We need the pusher between a cat ball's rubber skin and the small switch inside, 200,000 a year.

Set z 0 at the switch's top and count outward. The switch clicks at 1.6 N, travels 0.25 mm and should never see more than about 15 N, though a thumb may press with 30 N. From z 2.8 to 3.9 there is a fixed plate with a 2.2 mm hole. Further out the case has a 3.2 mm hole. The skin lies on the pusher; its inner face is a sphere of 21.7 mm radius, centred at z −9.25 and 10 mm to one side of the pusher's axis.

The pusher goes in from outside before the skin is on, and mustn't fall out while the ball is handled on the line.

A rigid pusher would pass the thumb's 30 N straight to the switch. This one is of TPU, 90 Shore A, so its 2 mm stem acts as a spring: 25 MPa × 3.1 mm² / 4.8 mm is about 16 N/mm.

A 3 mm shoulder at z 4.8 stands 0.9 mm above the plate. The switch uses 0.25 mm of that; the stem gives the other 0.65 mm, so the switch bears about 10 N when the shoulder lands. Any further force goes into the plate.

A ramped barb, 2.5 mm across, pops through the 2.2 mm hole and rests 0.25 mm behind the plate, so the pusher can't drop out. The part is injection moulded and parted along its axis, which keeps the barb from being an undercut.

The outer end is a dome of about 1.5 mm radius, which meets the sloping skin without an edge.

CAD program (CadQuery, mm):

```python
"""Plunger. Of hard rubber, 90 Shore A. Its stem gives 16 N a mm, so the switch clicks after 0.4 mm and bears 10 N when the shoulder lands on the guide."""

import math
import cadquery as cq

BALL_R = 22.5
DRAFT = 1
DEEP_DRAFT = 0.6
LEAD_IN = 0.3
PLAY = 0.2
SKIN_T = 1.5
BUTTON_Z = 10
BUTTON_PROUD = 0.7  # the plunger stands so far out of the shell, under a membrane of the skin
WALL = 1.2
SHELL_R = BALL_R - SKIN_T
GUIDE_X = 12
SLEEVE_X = 6.4
PAD_T = 0.5
PAD_X = SLEEVE_X - 0.05
BOARD_T, BOARD_X = 0.8, PAD_X + PAD_T
SWITCH_H = 1.6
SWITCH_TRAVEL = 0.25
PLUNGER_D, STEM_D, STEM_BARB, STEM_BARB_L, OVERTRAVEL = 3, 2, 0.25, 1.3, 0.6
SWITCH_TOP = BOARD_X + BOARD_T + SWITCH_H
PLUNGER_SHOULDER = GUIDE_X + WALL + SWITCH_TRAVEL + OVERTRAVEL - SWITCH_TOP


def leg(hypotenuse, other):
    return math.sqrt(hypotenuse**2 - other**2)


def lean(height, draft=DRAFT):
    return height * math.tan(math.radians(draft))


shoulder, barb, stem = PLUNGER_SHOULDER, GUIDE_X - PLAY - SWITCH_TOP, STEM_D / 2
crown = leg(SHELL_R + BUTTON_PROUD - PLUNGER_D / 2, BUTTON_Z) - SWITCH_TOP
nose_r = PLUNGER_D / 2 - lean(crown - shoulder, DEEP_DRAFT)
nose_mid = nose_r * math.sqrt(0.5)

plunger = (
    cq.Workplane("XZ")
    # The barb pops through the guide and keeps the plunger in its shell.
    .polyline([(0, 0), (stem - LEAD_IN, 0), (stem, LEAD_IN), (stem, barb - STEM_BARB_L), (stem + STEM_BARB, barb - LEAD_IN),
               (stem + STEM_BARB, barb), (stem, barb), (stem, shoulder), (PLUNGER_D / 2, shoulder), (nose_r, crown)])
    .threePointArc((nose_mid, crown + nose_mid), (0, crown + nose_r))
    .close()
    .revolve(360, (0, 0, 0), (0, 1, 0))
)

result = plunger
```
